- A sheet box covers the idler wheel and steel band at each end of a gantry's beam. This piece closes the box's back and carries the whole box, about 3 kg, on the beam.
- Datums: the beam's end face (out), its front face (behind), the box's mid-height.
- Beam: flat end with two M6 threads, 76 behind, 75 above and below mid-height.
- Box: its outer wall's inner face is 172 out, and the wall ends 60 behind. The lids reach 58 behind. Height over the lids: 210.
- The wheel's bracket inside the box reaches 54 behind.
- The box arrives as one closed unit, so its screws must be reached from outside it.
- Sparks and dust. 120 a year.

The closed box decides the shape: a flange turned inwards would hide its own screws. I bend the flange the other way, out of the box, so both M6 screws are driven from outside.

It is one L of 2 mm DC01, laser-cut and bent once. The wall fills the 170 between the flange and the box's outer wall. It lies from 58 to 60 behind the beam's front face, so the lids butt against its inside, its outside is flush with the wall's end, and the wheel's bracket keeps 4 of room.

The flange is 26 wide, which leaves 6.7 between the 6.6 holes at 76 and its edge. At 210 high the wall covers both lids' edges for welding. The holes stand 150 apart, so the box's 3 kg pull on the upper one with under 20 N.

It is powder coated with the box after welding.

The part in build123d (millimetres):

```python
"""End box back."""

from build123d import *

RIGHT = (1, 0, 0)
BOTH = (1, -1)
ON_BASE = (Align.CENTER, Align.CENTER, Align.MIN)
CLEAR = {3: 3.4, 4: 4.5, 5: 5.5, 6: 6.6, 8: 9, 10: 11, 12: 13.5}  # clearance holes, ISO 273
SHEET = 2  # covers, hoods and cabinets
BEAM_L = 3560
BEAM_END = BEAM_L / 2
END_T = 6
END_X = BEAM_END + END_T
BOX_X1 = 1960
BOX_Y1 = 60
BOX_Z0 = 818
BOX_H = 210
BOX_SCREWS = [(76, BOX_Z0 + BOX_H / 2 + s * 75) for s in BOTH]


def aim(point, way):
    """A place at point whose z points along way."""
    return Plane(point, z_dir=way).location


def at_x(x, points):
    return [(x, y, z) for y, z in points]


def drill(points, way, d, depth):
    """Holes in the part that is being built, from each point along way."""
    with Locations(*[aim(p, way) for p in points]):
        Cylinder(d / 2, depth, align=ON_BASE, mode=Mode.SUBTRACT)


def outline(points):
    """A sketch through points; a third number rounds that corner."""
    with BuildSketch() as sketch:
        with BuildLine():
            Polyline([p[:2] for p in points], close=True)
        make_face()
        for x, y, r in (p for p in points if len(p) > 2):
            fillet(sketch.vertices().sort_by_distance((x, y, 0))[0], r)
    return sketch.sketch


def folded(path, t, r=None):
    """The section of a bent sheet: t thick to the left of path, with bends of inside radius r."""
    r, spots = r or t, [Vector(*p) for p in path]
    runs = [(b - a).normalized() for a, b in zip(spots, spots[1:])]
    lefts = [Vector(-v.Y, v.X) for v in runs]
    near, far = [path[0]], [tuple(spots[0] + lefts[0] * t)[:2]]
    for p, a, b, run in zip(spots[1:], lefts, lefts[1:], runs[1:]):
        q, turns_left = p + (a + b) * (t / (1 + a.dot(b))), a.dot(run) > 0
        near.append((p.X, p.Y, r + t if turns_left else r))
        far.append((q.X, q.Y, r if turns_left else r + t))
    return outline([*near, path[-1], tuple(spots[-1] + lefts[-1] * t)[:2], *far[::-1]])


with BuildPart() as box:
    extrude(folded([(BOX_X1 - SHEET - END_X, BOX_Y1), (SHEET, BOX_Y1), (SHEET, BOX_Y1 + 26)], SHEET), amount=BOX_H / 2, both=True)
    drill(at_x(0, [(y, z - BOX_Z0 - BOX_H / 2) for y, z in BOX_SCREWS]), RIGHT, CLEAR[6], SHEET)

result = box.part
```
